- Clamps a wall lantern to its bracket, from inside, at the centre of the back panel; in plain view behind the lamps.
- Datum: the panel's front face, on the nipple's axis.
- Nipple: lamp thread 1/8 IP (10 mm, 27 threads an inch), standing 11.5 mm out of the panel.
- Panel: 0.76 mm copper with a 10.5 mm hole.
- Load: about 120 N pull, of which 100 N squeezes a wall gasket and 20 N comes from the lantern's weight.
- Tightened by hand through the lantern's door; lamps stand 57 mm in front of the panel.
- Damp, warm air. 400 a year.

The nipple's end would look raw, so the nut is closed: a domed knob turned from C360 brass bar and polished.

The nipple stands out 11.5 mm. The thread is 13.5 mm deep, so the nut always reaches the panel before it bottoms, with about 12 turns engaged. The drill runs on to 16.5 mm to give the tap room. With the drill's point that ends at 19.2 mm, and the 24 mm height leaves nearly 5 mm of metal under the dome.

The flange is 21 mm across. Round the 10.5 mm hole it bears on 260 mm², so 120 N presses the soft copper with only 0.5 MPa.

From the flange a cone leads to a 13.5 mm round body that fingers can grip. It ends 33 mm short of the lamps.

The model, in FreeCAD:

```python
"""Cap nut."""

from math import radians, sqrt, tan
import FreeCAD as App
import Part
from FreeCAD import Vector

IP_D = 10
IP_DRILL = 9.1
KNOB_D, KNOB_DOME_D = 21, 13.5
KNOB_RIM, KNOB_SHOULDER, KNOB_H, KNOB_THREAD_L, KNOB_DRILL_L = 2.5, 5, 24, 13.5, 16.5
KNOB_POINT = IP_DRILL / 2 / tan(radians(59))  # the drill's cone

r = KNOB_DOME_D / 2
points = [Vector(x, 0, z) for x, z in [
    (r, KNOB_H - r), (r, KNOB_SHOULDER), (KNOB_D / 2, KNOB_RIM), (KNOB_D / 2, 0), (IP_D / 2, 0), (IP_D / 2, KNOB_THREAD_L),
    (IP_DRILL / 2, KNOB_THREAD_L), (IP_DRILL / 2, KNOB_DRILL_L), (0, KNOB_DRILL_L + KNOB_POINT), (0, KNOB_H),
]]
dome = Part.Arc(points[-1], Vector(r / sqrt(2), 0, KNOB_H - r + r / sqrt(2)), points[0]).toShape()
profile = Part.Face(Part.Wire(Part.makePolygon(points).Edges + [dome]))
result = profile.revolve(Vector(0, 0, 0), Vector(0, 0, 1), 360)
Part.show(result)
```
